Each wing of a drone has a servo bay in its upper skin, closed by a lid that sits in a recess of 60.6 x 55.6 mm on four 2.2 mm tapping screws at 53 x 48 mm. The servo's 21 mm arm comes up through the lid in a fore-and-aft plane 17 mm to one side of the middle, from a pivot 2.5 mm ahead of the middle; it swings its 6 mm wide rod end about 15 mm each way, and the rod leaves to the rear above the skin. Suction is under 2 N at 100 km/h, the weather is -25 to +40 °C with light rain, and left and right wings together take 200 lids a year.

With less than 2 N on it, the lid only has to stay flat and shut. I rout it from 1.5 mm PC-ABS sheet with a 2 mm cutter, holes included, and paint it; a laser would char the edges and give off toxic fumes, hydrogen cyanide among them. A flat lid can be turned over, so one part serves both wings although the arm sits to one side.

It measures 60 x 55 mm with 3 mm corners, which leaves 0.3 mm all round in the recess. The four holes are 2.4 mm for the 2.2 mm screws.

The slot for the arm is 9 mm wide, 1.5 mm more than the rod end on each side. It starts 20 mm ahead of the pivot, beyond the arm's 15 mm swing and the rod end's nose. Toward the rear it runs out through the edge, so the lid lifts straight off past arm and rod without undoing the linkage. The slot stays open to rain, so the bay behind it is not sealed.

The part in FreeCAD (millimetres):

```python
"""Servo cover."""

import FreeCAD as App
import Part
from FreeCAD import Vector

ROD_U = 32
SERVO_COVER = (49, -79.5, 60, 55, 3)  # centre (u along the elevon's hinge line, v aft of it), width, length, corner radius
SERVO_COVER_T = 1.5
CLEVIS_SLOT_W = 9
CLEAR = {2: 2.4, 2.5: 2.9, 3: 3.4}


def rim_points(cover, across, along, inset=3.5):
    """Screws spaced evenly round a cover, about its centre."""
    width, length = cover[2] - 2 * inset, cover[3] - 2 * inset
    return [(width * (i / across - 0.5), length * (j / along - 0.5)) for i in range(across + 1) for j in range(along + 1) if i in (0, across) or j in (0, along)]


SERVO_LID_HOLES = rim_points(SERVO_COVER, 1, 1)


def rounded_plate(width, length, radius, thickness):
    """Plate centred on the origin, with its upright edges rounded."""
    plate = Part.makeBox(width, length, thickness, Vector(-width / 2, -length / 2, -thickness / 2))
    upright = [e for e in plate.Edges if abs(e.CenterOfMass.z) < 1e-6]
    return plate.makeFillet(radius, upright)


u, _, width, length, radius = SERVO_COVER
cover = rounded_plate(width, length, radius, SERVO_COVER_T)
slot = rounded_plate(CLEVIS_SLOT_W, length, 2, 2 * SERVO_COVER_T).translated(Vector(ROD_U - u, 5, 0))
holes = [Part.makeCylinder(CLEAR[2] / 2, 2 * SERVO_COVER_T, Vector(x, y, -SERVO_COVER_T)) for x, y in SERVO_LID_HOLES]

result = cover.cut([slot] + holes).removeSplitter()
Part.show(result)
```
